Inside a silicone dispensing valve, this piece joins the glue chamber above to the nozzle below and comes off for cleaning. Datum is the chamber's lower shoulder; the nozzle's top face lies 30 mm below it. The chamber ends in a 19 mm spigot: M20 × 1.5 next to the shoulder, then a 15.9 mm pilot whose O-ring sits 16.5 mm down. The nozzle offers the mating socket: M20 × 1.5 for 10 mm, then a 16 mm bore from 14 to 19.5 mm deep, sealed by a 13.3 × 1.5 O-ring. A 6 mm stem moves along the axis and glue must flow round it, at up to 7 bar. A slider leaves 21 mm of radius. The yearly need is 600, two in each machine.

Glue stays in this piece and has to be cleaned out, so it is turned from 303 stainless: a socket at the top, a spigot at the bottom.

The seals work on diameters, so the threads need no great torque. The O-ring groove's floor is 13.6 mm across, which leaves 1.2 mm for the 1.5 mm cord, a squeeze of 20 percent. In the socket a cone from 17 to 16 mm leads the chamber's ring in past the thread.

A 10.5 mm bore runs through. Round the 6 mm stem it leaves π × (5.25² − 3²) = 58 mm² for the glue. The thinnest wall, under the groove, is 1.55 mm and sees 0.7 × 5.25 / 1.55 = 2.4 MPa.

The outside is 35 mm across, big enough to grip by hand and 3.5 mm clear of the slider.

The part in CadQuery (millimetres):

```python
"""Check body. z points up, and the chamber's lower shoulder, the datum, is at z = 375."""

import cadquery as cq

LEAD_IN = 0.5
CHECK_LOW = 345
CHAMBER_LOW = 375
BODY_R = 17.5


def rectangle(a0, a1, b0, b1):
    return [(a0, b0), (a1, b0), (a1, b1), (a0, b1)]


def turned(profile):
    """A profile in (radius, z), revolved about z."""
    return cq.Workplane("XZ").polyline(profile).close().revolve(360, (0, 0, 0), (0, 1, 0))


def spigot(z):
    """Under a shoulder at z: a pilot for an O-ring, then an M20 x 1.5 thread; from the tip up"""
    return [(7.45, z - 19), (7.95, z - 18.5), (7.95, z - 9), (9, z - 9), (10, z - 8), (10, z)]


def spigot_grooves(z):
    """Radius and ends of the O-ring's groove and of the thread's relief."""
    return [(6.8, z - 17.5, z - 15.5), (8.8, z - 2.5, z)]


def socket(z, deep):
    """The mate of spigot(), from its mouth at z down"""
    return [(10, z), (10, z - 10), (9.25, z - 10), (9.25, z - 13), (8.5, z - 13), (8, z - 14), (8, z - deep)]


CHECK_OUTSIDE = [
    *spigot(CHECK_LOW),
    (BODY_R - LEAD_IN, CHECK_LOW),
    (BODY_R, CHECK_LOW + LEAD_IN),
    (BODY_R, CHAMBER_LOW - LEAD_IN),
    (BODY_R - LEAD_IN, CHAMBER_LOW),
]
CHECK_INSIDE = [*socket(CHAMBER_LOW, 19.5), (5.25, CHAMBER_LOW - 19.5), (5.25, CHECK_LOW - 19)]

part = turned(CHECK_OUTSIDE + CHECK_INSIDE)
for r, low, high in spigot_grooves(CHECK_LOW):
    part = part.cut(turned(rectangle(r, 11, low, high)))

result = part
```
